The control electronics of a carrier are wired on the bench and then dropped into their case as one unit. This part carries them. Datum: centre of the case; mm.

Case:
- Opening 292 × 90. Screw bosses, 9 diameter, stand at (0, ±44) and (±145, ±44).
- Four supports for M4 screws: (-131, 38), (15, -20), (131, -38), (131, 12). They hold the part 2 above the floor.

To be mounted from above, all with M3 screws:
- contactor: (25, 27), (75, 27)
- fuse holder: (72, 1), (116, 1)
- converter: (64, -27), (120, -27)
- buffer: (-123, 30), (-13, 30)
- controller board: (-126, 9), (-14, 9), (-126, -39), (-14, -39)

The modules weigh about 0.25 kg and are shaken on rough paths. Dry inside the case. 20 a year.

Bench wiring means that every module must be fixed from above, with nothing to hold underneath. So the tray is a flat plate with twelve M3 threads, cut by laser from 6061-T6, tapped in a jig and left bare.

Three millimetres is enough. It gives an M3 thread six turns, and the load is small. The 2 mm of air under the tray leaves room for screw ends that come through.

The plate is 274 × 89 mm with 3 mm corners. Its width passes the 90 mm opening with 0.5 mm on each side, and its length stays 3.5 mm short of the end bosses. The two bosses at mid-length stand in its way, so the long edges have round cut-outs of 12 mm diameter there, which leave 1.5 mm.

Four 4.5 mm holes take the M4 screws that hold tray and case down together.

The part in CadQuery (millimetres):

```python
"""Tray."""

import cadquery as cq

CONTROL_CASE = (300, 98, 36)
CONTROL_BOSS = 9
TRAY_SIZE = (274, 89)
TRAY_T = 3
TRAY_BOLTS = [(-131, 38), (15, -20), (131, -38), (131, 12)]
BOARD_HOLES = (112, 48)
BOARD_AT = (-70, -15)
MODULES = {"Contactor": ((40, 34, 26), (50, 27), 50), "Small fuse": ((34, 14, 26), (94, 1), 44), "Converter": ((46, 34, 13), (92, -27), 56),
           "Buffer": ((100, 26, 14), (-68, 30), 110)}  # size, place on the tray, pitch of the screws
CLEAR = {3: 3.4, 4: 4.5, 5: 5.5, 6: 6.6, 8: 9, 12: 13}


def grid(size, centre=(0, 0)):
    return [(centre[0] + i * size[0] / 2, centre[1] + j * size[1] / 2) for j in (-1, 1) for i in (-1, 1)]


CONTROL_SCREWS = [(0, j * (CONTROL_CASE[1] - CONTROL_BOSS - 1) / 2) for j in (1, -1)]
MODULE_SCREWS = [(x + i * pitch / 2, y) for _, (x, y), pitch in MODULES.values() for i in (1, -1)]
BOARD_SCREWS = grid(BOARD_HOLES, BOARD_AT)

tray = (
    cq.Workplane("XY")
    .box(*TRAY_SIZE, TRAY_T, centered=(True, True, False))
    .edges("|Z")
    .fillet(3)
    .faces(">Z")
    .workplane(origin=(0, 0, TRAY_T))
    .pushPoints(CONTROL_SCREWS)
    .hole(CONTROL_BOSS + 3)
    .pushPoints(TRAY_BOLTS)
    .hole(CLEAR[4])
    .pushPoints(MODULE_SCREWS + BOARD_SCREWS)
    .hole(3)
)

result = tray
```
